- Turns up to 13° when any of three poles senses a fault, and frees a latch. It insulates live poles from each other.
- Datum: its axis, along y; x to the load end, z to the front.
- Bearings: jaws 5.1 mm high in a live frame, y ±10 to ±11.5, open toward +x; 5.6 mm bores in walls, y ±13.4 to ±15.4.
- Carries a steel latch plate 0.91 mm thick and 7 mm wide, from x -9 to 2 at z 0; the latch loads it with 19 N.
- Pushed toward -x at z 8: by screws at y 0 and ±25, tips at x 2.3; by fingers 7.1 mm to the -y side of each, at x 2.8.
- Pressed down at z 1: by a button at x -9.7, y 7.8, and releases at x -10.2, y ±19.5.
- Return spring: from below at x -6.5, y -7.7, 3.2 mm outside.
- The frame must set the rest position. 200,000 a year; -25 to 70 °C.

The bar touches live parts in all three poles, so it must be insulating, yet its latch edge must be steel. I mould glass-filled, flame-retardant PBT round the plate; a hole in the plate keys the two together.

Journals are 5 mm thick and 6.4 mm long, enough to run in both the frame's jaws and the walls. Collars of 7 mm outside the walls locate the bar endwise and lengthen the surface path between poles.

Each pole has one paddle, 10.2 mm wide and set 2.6 mm off centre, so that screw and finger strike the same face. Its draft takes 0.1 mm off that face by z 8, where it stands at x 1.92; that leaves gaps of 0.38 mm to the screw and 0.88 mm to the finger.

Two feet rest on the lower edges of the frame's jaws. The frame thus fixes the latch plate's height, and the case's tolerances stay out of it.

Flat arms reach the button, the releases and the spring, whose end a small peg centres. The mould parts through the journals, with no slides.

The model, in FreeCAD:

```python
"""Trip bar."""

import math

import FreeCAD as App
import Part
from FreeCAD import Vector

PITCH = 25
POLES = (-PITCH, 0, PITCH)
PARTITION = 2
MIDDLE = 26.8
ACCESSORY_Y = 19.5
DRAFT = 0.6
BUTTON_X = 22.3
BUTTON_Y = 7.8
BUTTON = 2.7
THIN = 0.91
PLATE_T = 1.52
LATCH_AT = Vector(26, 42.5, 0)
TRIP_BAR_AT = Vector(32, 34.5, 0)
FRAME_W = 23
PLAY = 0.1
TRIP_BAR_D = 5
LATCH_TAIL = Vector(-1, -8.5, 0)
CALIBRATION_Z = 42.5
PADDLE = 2
TRIP_SPRING_X = 25.5
TRIP_SPRING_Y = -7.7


def pair(value):
    return (-value, value)


OUTER_Y = MIDDLE / 2 + PARTITION


def prism(x0, x1, width, z0, z1, ys=(0,), draft=DRAFT):
    """Drafted blocks, one at each y: to size at z0, narrower toward z1."""
    way = math.copysign(1, z1 - z0)
    height = abs(z1 - z0)
    inset = height * math.tan(math.radians(draft))
    half = width / 2
    blocks = []
    for y in ys:
        # A wedge narrows along its own y, which is turned to point from z0 to z1
        block = Part.makeWedge(x0, 0, -half, -half + inset, x0 + inset,
                               x1, height, half, half - inset, x1 - inset)
        block.Placement = App.Placement(Vector(0, y, z0), App.Rotation(Vector(1, 0, 0), 90 * way))
        blocks.append(block)
    return blocks


def boss(d, z0, z1, points=((0, 0),), draft=DRAFT):
    """Drafted bosses: to size at z0, narrower toward z1."""
    way = math.copysign(1, z1 - z0)
    height = abs(z1 - z0)
    end_r = d / 2 - height * math.tan(math.radians(draft))
    return [Part.makeCone(d / 2, end_r, height, Vector(x, y, z0), Vector(0, 0, way)) for x, y in points]


def across(d, length, ys=(0,)):
    """Shafts along y."""
    return [Part.makeCylinder(d / 2, length, Vector(0, y - length / 2, 0), Vector(0, 1, 0)) for y in ys]


def rounded_plate(x0, x1, width, r):
    """A plate as thick as the latch plate, centred on z = 0, with rounded corners."""
    plate = Part.makeBox(x1 - x0, width, THIN, Vector(x0, -width / 2, -THIN / 2))
    corners = [e for e in plate.Edges if e.BoundBox.ZLength > THIN / 2]
    return plate.makeFillet(r, corners)


def make_latch_plate():  # the secondary latch, moulded into the trip bar
    edge = (LATCH_AT + LATCH_TAIL - TRIP_BAR_AT).x
    plate = rounded_plate(edge - 2, 2, 7, 0.6)
    window = rounded_plate(edge, edge + 4, 3.2, 0.4)
    hole = Part.makeCylinder(1, THIN, Vector(-0.4, 0, -THIN / 2))
    return plate.cut(window).cut(hole)


spring_x = TRIP_SPRING_X - TRIP_BAR_AT.x
parts = across(TRIP_BAR_D, 6.4, ys=pair(12.7))
parts += across(TRIP_BAR_D + 2, 1.2, ys=pair(OUTER_Y + 0.85))
parts += prism(-2, PADDLE + 0.02, 65.4, -1.5, 1.5)
parts += prism(-2.6, 3.1, 10, -1.7, 1.7)
parts += prism(-0.4, PADDLE + 0.02, 10.2, -1.5, CALIBRATION_Z - TRIP_BAR_AT.y + 2, [y - 2.6 for y in POLES])
# Arms for the button, for releases in the accessory pockets and for the spring; feet that rest on the frame's jaws
parts += prism(BUTTON_X - TRIP_BAR_AT.x - 1.5, 0, BUTTON, -1, 1, [BUTTON_Y, *pair(ACCESSORY_Y)])
parts += prism(spring_x - 2, 0, 3.2, -1, 1, [TRIP_SPRING_Y])
parts += prism(0, 6.2, 2.2, 0, -1.5, pair((FRAME_W - PLATE_T) / 2))
parts += prism(4.2, 6.2, 2.2, 0, -(TRIP_BAR_D + PLAY) / 2, pair((FRAME_W - PLATE_T) / 2))
parts += boss(2.2, -1, -2.8, [(spring_x, TRIP_SPRING_Y)], draft=5)

bar = parts[0].multiFuse(parts[1:]).removeSplitter()
bar = bar.cut(make_latch_plate()).removeSplitter()

result = bar
Part.show(result)
```
